An air cylinder's front collar closes the bore, guides the rod and stops the piston. Positions are measured rearward from the body's front face.

- Body: mouth 51 mm to 7.8, then a 20° cone into a 50 mm bore. A 3 mm air drilling enters at 14.3 and must stay open.
- Retaining ring: from 4.5 to 6.5, its lugs reaching in to 40.6 mm diameter.
- Rod: 20 mm. Its U-cup seal is 20 x 26 x 3.6, goes in from the front and needs backing against pressure from behind.
- Bushing: 20 x 23 x 10, length ±0.25, inserted from behind; the piston must not strike it.
- Gasket: 46.5 x 2 O-ring.
- Piston: stops at 19.2 in a dish 32 mm wide and 3.2 deep; its rim reaches 16.
- Nothing may stand ahead of the front face.
- Load: 2,945 N forward at proof pressure, 1.5 MPa, and blows of 0.46 J.
- Quantity: 10,000 a year.

The piston's blow enters near the rod and leaves at the ring, so a solid flange 7.3 mm thick joins the two. Radii of 1.2 mm ease its corners with boss and hub. At 10,000 a year it is die-cast in A380, which saves most of the chips of a 52 mm bar, then turned where it seals and fits. Such a thick casting can be porous and needs a leak test.

A 30 mm hub enters the piston's dish. The bushing's seat puts it 0.5 mm below the hub's face, so the longest bush is still 0.25 mm under. Between seat and seal groove stands a 2.5 mm shoulder.

A 20.5 mm throat backs the seal's heel, and a cone in front of it helps to fold the seal in. The gasket groove, 46.8 mm across, squeezes the cord by a fifth. The spigot ends in a ramp that leads the gasket in and opens the air drilling.

CAD program (CadQuery, mm):

```python
"""Collar. Solid from hub to flange, where it carries the piston's blow to the retaining ring."""

from math import radians, tan
import cadquery as cq

BORE = 50
EDGE, FINE_EDGE = 0.3, 0.2  # broken edges
LEAD = 0.5  # lead-in chamfers
BORE_RAMP = 20  # degrees, where the piston seal and the gasket enter the bore
MOUTH_D, STEP_Z = 51, 7.8  # from here a cone leads the seals into the bore and seats the collar
RING_Z = 4.5
RING_T = 2
COLLAR_PLAY = 0.1  # on the diameter, in mouth and bore
BOSS_D, BOSS_Z, BOSS_ROOT_R = 35, 0.5, 1.2
FLANGE_D = MOUTH_D - COLLAR_PLAY
COLLAR_FLOAT = 0.2  # lets the ring seat at all tolerances; under air it adds to the stroke (+1/0)
FLANGE_Z = RING_Z + RING_T + COLLAR_FLOAT
SPIGOT_END_Z, HUB_END_Z, HUB_D = 14, 19.2, 30  # the hub carries the bushing into the piston's dish, and is its front stop
HUB_ROOT_R = 1.2  # the piston's blow passes here into the flange
SPIGOT_LEAD_L, SPIGOT_LEAD_H = 1, 0.6  # ramp for the gasket; it also opens the front drilling
RECESS_D, RECESS_DEPTH = 23.5, 1.1  # cone round the rod, through which the seal is folded in
THROAT_D, THROAT_EDGE = 20.5, 0.1  # on both sides of the rod seal: it backs the heel to within 0.3 of the rod
ROD_GROOVE_D, ROD_GROOVE_W, ROD_GROOVE_Z = 26, 4, 2.2
GASKET_GROOVE_D, GASKET_GROOVE_W, GASKET_GROOVE_Z = 46.8, 2.65, 9.7  # squeezes the cord by a fifth
BUSH_D = 23
BUSH_L = 10
BUSH_SINK = 0.5  # under the hub's stop face, so that the piston clears the longest bush (+0.25)
BUSH_Z = HUB_END_Z - BUSH_SINK - BUSH_L


def slope(degrees):
    return tan(radians(degrees))


def on_seat(radius):
    """The point at that radius of the cone between the mouth and the bore."""
    return radius, STEP_Z + (MOUTH_D / 2 - radius) / slope(BORE_RAMP)


def collar_front():
    """(radius, z) from the collar's boss out to its flange."""
    return [(BOSS_D / 2 - EDGE, BOSS_Z), (BOSS_D / 2, BOSS_Z + EDGE), (BOSS_D / 2, FLANGE_Z),
            (FLANGE_D / 2 - FINE_EDGE, FLANGE_Z), (FLANGE_D / 2, FLANGE_Z + FINE_EDGE)]


def collar_back():
    """(radius, z) from the collar's hub out to its flange."""
    flange, spigot = FLANGE_D / 2, (BORE - COLLAR_PLAY) / 2
    return [(HUB_D / 2, HUB_END_Z), (HUB_D / 2 + LEAD, SPIGOT_END_Z), (spigot - SPIGOT_LEAD_H, SPIGOT_END_Z),
            (spigot, SPIGOT_END_Z - SPIGOT_LEAD_L), on_seat(spigot), on_seat(flange)]


def collar_seat():
    """(radius, z) from the mouth of the bushing's seat to its shoulder."""
    return [(BUSH_D / 2 + EDGE, HUB_END_Z), (BUSH_D / 2, HUB_END_Z - 2 * LEAD), (BUSH_D / 2, BUSH_Z), (THROAT_D / 2, BUSH_Z)]


def collar_recess():
    """(radius, z) from the boss's face in to the throat."""
    return [(RECESS_D / 2, BOSS_Z), (THROAT_D / 2, BOSS_Z + RECESS_DEPTH)]


def circle_at(diameter, z):
    """An edge filter for the circle of that diameter at that height."""
    return lambda e: e.geomType() == "CIRCLE" and abs(2 * e.radius() - diameter) + abs(e.Center().z - z) < 0.01


rod_groove = cq.Workplane("XY", origin=(0, 0, ROD_GROOVE_Z)).circle(ROD_GROOVE_D / 2).extrude(ROD_GROOVE_W)
gasket_groove = (
    cq.Workplane("XY", origin=(0, 0, GASKET_GROOVE_Z))
    .circle(MOUTH_D / 2)
    .circle(GASKET_GROOVE_D / 2)
    .extrude(GASKET_GROOVE_W)
)

result = (
    cq.Workplane("XZ")
    .polyline([*collar_front(), *reversed(collar_back()), *collar_seat(), *reversed(collar_recess())])
    .close()
    .revolve(360, (0, 0, 0), (0, 1, 0))
    .edges().filter(circle_at(BOSS_D, FLANGE_Z)).fillet(BOSS_ROOT_R)
    .edges().filter(circle_at(HUB_D + 2 * LEAD, SPIGOT_END_Z)).fillet(HUB_ROOT_R)
    .cut(rod_groove)
    .edges().filter(circle_at(THROAT_D, ROD_GROOVE_Z)).chamfer(THROAT_EDGE)
    .cut(gasket_groove)
)
```
